Staff lift this cover off by hand to change the dust bag in a robot's docking station, and it must seal by itself whenever the emptying motor runs. It closes a box with a mouth of 146.5 x 86 mm, 7 mm inside corners and a 3 mm wide rim that carries a foam ring, 1.5 mm thick and squeezed to 1 mm; the pressure inside falls to 20 kPa below ambient, and the bag's top lies 2.2 mm under the rim. A neighbouring tank's lid begins 4 mm in front of the box's outer face, and the yearly need is 30,000.

The load is also the fastening: 0.02 MPa over 146.5 x 86 mm pulls the lid down with about 250 N, so it needs no latch or hinge.

The plate is 3 mm of moulded ABS. As a strip across the short span it sees 0.75 x 0.02 x 86² / 3² = 12 MPa. It would sink by nearly 3 mm in the middle without its ribs; the soft bag can give way to that. The 35 ribs on top, 1 mm high, run across the short span and stiffen it.

A lip 3 mm deep reaches 2 mm into the mouth, past the squeezed foam, with 0.3 mm to spare all round. It centres the lid and props the box's rim against the suction. The plate measures 155 x 94 mm, so its edge stands 1 to 1.5 mm proud of the box for the fingers and still clears the tank's lid.

The model, in CadQuery:

```python
"""Bag lid, drawn in its place in the station: z = 0 on the floor, front toward -y, the box's rim at z = 316.5."""

import cadquery as cq

BAG_BOX, BAG_LID = (23.5, 176, 141, 233), (22, 177, 140, 234)
BAG_TOP = 317.5
STATION_H = 321.5
BAG_WALL = 3


def block(box, z0, z1, r):
    """One pad or pocket over box = (x0, x1, y0, y1)."""
    x0, x1, y0, y1 = box
    return (
        cq.Workplane("XY", origin=((x0 + x1) / 2, (y0 + y1) / 2, z0))
        .rect(x1 - x0, y1 - y0)
        .extrude(z1 - z0)
        .edges("|Z")
        .fillet(r)
    )


def grown(box, by):
    return box[0] - by, box[1] + by, box[2] - by, box[3] + by


def lip(box, z0, z1, r, wall=1.5):
    """A plain rim that enters a vessel's mouth."""
    return block(box, z0, z1, r).cut(block(grown(box, -wall), z0, z1, r - wall))


x0, x1, y0, y1 = BAG_LID
ribs = (
    cq.Workplane("XY", origin=(x0 + 9.5 + 4 * 17, (y0 + y1) / 2, STATION_H - 1))
    .rarray(4, 1, 35, 1)
    .rect(2, y1 - y0 - 10)
    .extrude(1, taper=15)
)

result = (
    block(BAG_LID, BAG_TOP, STATION_H - 1, 11)
    .union(lip(grown(BAG_BOX, -BAG_WALL - 0.3), BAG_TOP, BAG_TOP - 3, 10 - BAG_WALL - 0.3))
    .union(ribs)
)
```
